A terminal box, 110 × 146 mm with 6 mm corners, is screwed to the flat face of a servo motor in a dusty hall, and this part keeps dust and grease out of the joint. From the box's centre, x across and y along the motor: the motor's leads pass a 24 mm hole at (0, −25), four M5 screws stand at (±40, ±45), and an M5 earth screw stands at (40, −14). Two grooves 4 mm wide run along the motor's face at x = ±30, open at their ends. Tightened down, box and motor are 1.2 mm apart. The face can be hot and greasy. 72 a year.

The open grooves are the difficulty: they run right under the box, so a narrow rim seal would let dust in along them. I use a full sheet instead, cut to the box's outline and opened only where something passes. The lead hole then has 16 mm of flat land on each side before a groove begins, and each screw has its own ring of rubber.

NBR stands the grease. A sheet of 1.5 mm squeezed to 1.2 mm is compressed by 20%, enough to seal, but solid NBR can't do that over a full sheet. Rubber keeps its volume: 15,460 mm² × 0.3 mm is about 4,600 mm³, the two half-round grooves take 1,800, and the rest would have to bulge over 4 mm out all round. Four M5 screws won't force that, so solid rubber would stay near 1.5 mm. The sheet must therefore be a soft grade of cork bonded with NBR, still 1.5 mm thick, which gives in its own thickness.

The lead opening is 24 mm, the same as the hole; the five screw holes are 5.5 mm. Laser cutting from sheet needs no die, which suits 72 pieces.

CAD program (CadQuery, mm):

```python
"""Box gasket."""

import cadquery as cq

BOX_W = 110
BOX_L = 146
BOX_R = 6
BOX_SCREWS = [(x, y) for x in (-40, 40) for y in (-45, 45)]
GASKET_T = 1.5
LEAD_HOLE_Y, LEAD_HOLE_D = -25, 24
EARTH_AT = (40, -14)
CLEAR = {3: 3.2, 4: 4.5, 5: 5.5, 6: 6.6, 8: 9, 10: 11, 12: 13.5, 16: 17.5, 20: 22}

gasket = (
    cq.Workplane("XY")
    .rect(BOX_W, BOX_L)
    .extrude(GASKET_T)
    .edges("|Z")
    .fillet(BOX_R)
)
opening = cq.Workplane("XY").center(0, LEAD_HOLE_Y).circle(LEAD_HOLE_D / 2).extrude(GASKET_T)
holes = (
    cq.Workplane("XY")
    .pushPoints([*BOX_SCREWS, EARTH_AT])
    .circle(CLEAR[5] / 2)
    .extrude(GASKET_T)
)

result = gasket.cut(opening).cut(holes)
```
